- Rear half of the cover on a robot's left forearm, elbow included.
- Coordinates from the elbow centre: x forward, y left along the elbow axis, z up, arm hanging.
- Front half: meets it at x = 3.
- Frame: an arm 34 mm wide between y = −35 and −24 runs down from the elbow. M3 threads face back at x = −17, y = −27, z = −52 and −61.
- Elbow drive: 76 mm across on the y axis, entering from the left.
- Upper arm: its round elbow housings, 91 mm across, stand at y below −39 and above 11. The elbow bends 130° between them.
- Wrist: a drive 56 mm across fills z = −130 to −81. Below it, at z = −131, a round cuff of 74 mm turns ±113°.
- Light knocks, indoor use.
- Quantity: 200 a year.

The elbow makes this shape awkward. A band round the drive has to run between two fixed housings, closed on one side and open on the other, and then flow into the forearm. A mould would need slides for that, which 200 pieces a year do not repay. Printed PA12 needs no draft, so the wall is simply 2.5 mm.

The band has a radius of 44 mm and lies between y = −38 and 10, which leaves 1 mm to each housing. Inside, its 41.5 mm radius clears the drive by 3.5 mm. The left side stays open, because the drive enters there. Where forearm and housings would meet, the shell is scooped out to a 47 mm radius.

The frame's arm runs down inside, 0.5 mm from the closed side; the slot that the program cuts for it matters only in the front half, where it trims the ridge inside between band and forearm. Two wells with 2 mm floors take the M3 screws from behind. The lower end is round, 74 mm like the cuff, and stops 2 mm above it. Two shallow grooves run round the elbow band.

The part in CadQuery (millimetres):

```python
"""Left forearm back shell."""

import math
import cadquery as cq

WALL = 2.5  # shells
SEAM = 0.5


def polar(r, angle):
    return r * math.cos(math.radians(angle)), r * math.sin(math.radians(angle))


def section(z, y0, y1, x0, x1, fullness):
    """The outline across z. The fullness is a power: 2 an ellipse, 4 nearly square."""
    mid, power, edges = (x0 + x1) / 2, 2 / fullness, []
    for high in (x1 - mid, x0 - mid):
        fine = []
        for k in range(121):
            across, up = polar(1, 1.5 * k)
            rise = high * up**power * (0 < k < 120)
            side = (y0 + y1) / 2 + (y1 - y0) / 2 * math.copysign(abs(across) ** power, across)
            fine.append((mid + rise, -side))
        run = [0]
        for a, b in zip(fine, fine[1:]):
            run.append(run[-1] + math.dist(a, b))
        points, i = [fine[0]], 0
        for k in range(1, 12):
            s = run[-1] * k / 12
            while run[i + 1] <= s:
                i += 1
            t = (s - run[i]) / (run[i + 1] - run[i])
            points.append(tuple(a + (b - a) * t for a, b in zip(fine[i], fine[i + 1])))
        points.append(fine[-1])
        ways = [cq.Vector(math.copysign(run[-1] / 12, way * high), 0, 0) for way in (1, -1)]
        edges.append(cq.Edge.makeSpline([cq.Vector(x, y, z) for x, y in points], ways, parameters=[float(k) for k in range(13)], scale=False))
    return cq.Wire.assembleEdges(edges)


def even(rows):
    """Rows at even steps, on curves that pass through the given ones and never overshoot them."""
    steps = [math.hypot(b[0] - a[0], max(abs(v - u) for u, v in zip(a[1:5], b[1:5]))) for a, b in zip(rows, rows[1:])]
    rates = [[(v - u) / h for u, v in zip(a, b)] for a, b, h in zip(rows, rows[1:], steps)]
    slopes = [rates[0], *([2 * p * q / (p + q) if p * q > 0 else 0 for p, q in zip(a, b)] for a, b in zip(rates, rates[1:])), rates[-1]]
    out, count = [], min(max(round(sum(steps) / 16), 9), 24)
    for i in range(count):
        s, k = i * sum(steps) / (count - 1), 0
        while k < len(steps) - 1 and s > steps[k]:
            s, k = s - steps[k], k + 1
        t, h = s / steps[k], steps[k]
        out.append([(1 + 2 * t) * (1 - t) ** 2 * a + t * (1 - t) ** 2 * h * p + t * t * (3 - 2 * t) * b + t * t * (t - 1) * h * q for a, b, p, q in zip(rows[k], rows[k + 1], slopes[k], slopes[k + 1])])
    return out


def body(rows, wall=0.0):
    """A smooth solid through rows. With wall: the room inside, which runs past the low end and is shut at the high one."""
    rows = even(rows)
    if wall:
        near = [(rows[max(k - 1, 0)], rows[min(k + 1, len(rows) - 1)]) for k in range(len(rows))]
        rows = [[r[0], *(r[i] + wall * min(math.hypot(1, (b[i] - a[i]) / (b[0] - a[0])), 4) * (1 if i % 2 else -1) for i in range(1, 5)), r[5]] for r, (a, b) in zip(rows, near)]
        rows[0][0] -= 0.5
        rows[-1][0] -= wall
        rows[-2][0] -= wall * 0.6
    return cq.Workplane(obj=cq.Solid.makeLoft([section(*r) for r in rows]))


def drum(r, start, end):
    """A barrel along y."""
    return cq.Workplane("XZ", origin=(0, end, 0)).circle(r).extrude(end - start)


def block(x0, x1, y0, y1, z0, z1):
    return cq.Workplane("XY", origin=(x0, y0, z0)).box(x1 - x0, y1 - y0, z1 - z0, centered=False)


GAP = 2  # between shells that move past each other
ELBOW_R = 44
ELBOW_BAND = (-38, 10)
# rows: z, left, right (both as -y), back, front, fullness
FOREARM_ROWS = [(-129, -37, 37, -37, 37, 2.2), (-100, -41, 42, -42, 41, 2.3), (-70, -40, 43, -44, 40, 2.6), (-42, -33, 41, -42, 36, 3), (-14, -26, 36, -38, 30, 3)]


def forearm_skin(wall=0.0):
    inner, outer = ELBOW_BAND
    cheek_r = ELBOW_R + 1 + GAP + wall
    lean = polar(1, 26)  # in the side view, up from forward
    front = (
        cq.Workplane(cq.Plane((0, 0, 0), (0, 1, 0), (lean[0], 0, lean[1])))
        .workplane(offset=-wall)
        .rect(1400, 1400)
        .extrude(700)
    )
    return (
        body(FOREARM_ROWS, wall)
        .cut(front)
        .cut(drum(cheek_r, -60, inner + wall))
        .cut(drum(cheek_r, outer - wall, 60))
        .union(drum(ELBOW_R - wall, inner + wall, outer + 0.2 * wall))
    )


ELBOW_FACE = -24
FOREARM_HALF = 17
FOREARM_RIB = 5
PLATE = 6
FOREARM_POSTS = [(ELBOW_FACE - 3, z) for z in (-52, -61)]
POST, POST_FLOOR, REACH = 10.5, 2, 100
RECESS = 0.8

# The skin less its room, with posts on the frame for screws from outside
room = forearm_skin(WALL)
for y, z in FOREARM_POSTS:
    room = room.cut(cq.Workplane("YZ", origin=(-FOREARM_HALF, y, z)).circle(POST / 2).extrude(-REACH))
shell = forearm_skin().cut(room)

wells = cq.Workplane("YZ", origin=(-FOREARM_HALF - POST_FLOOR, 0, 0)).pushPoints(FOREARM_POSTS).circle(6.5 / 2).extrude(POST_FLOOR - REACH)
holes = cq.Workplane("YZ", origin=(-FOREARM_HALF + 1, 0, 0)).pushPoints(FOREARM_POSTS).circle(3.4 / 2).extrude(-POST_FLOOR - 2)
shell = shell.cut(wells).cut(holes)

shell = shell.cut(block(-FOREARM_HALF - 0.3, FOREARM_HALF + 0.3, ELBOW_FACE - PLATE - FOREARM_RIB - 0.3, ELBOW_FACE + 0.3, -48, -30))

for y in (sum(ELBOW_BAND) / 2 + k * 8 for k in (1, -1)):  # two grooves round the elbow
    groove = (
        drum(ELBOW_R + 1, y - 1, y + 1)
        .cut(drum(ELBOW_R - RECESS, y - 2, y + 2))
        .intersect(block(-100, 100, -100, 100, -12, 100))
    )
    shell = shell.cut(groove)

# The back half
result = shell.intersect(block(-200, 3 - SEAM / 2, -200, 200, -200, 200))
```
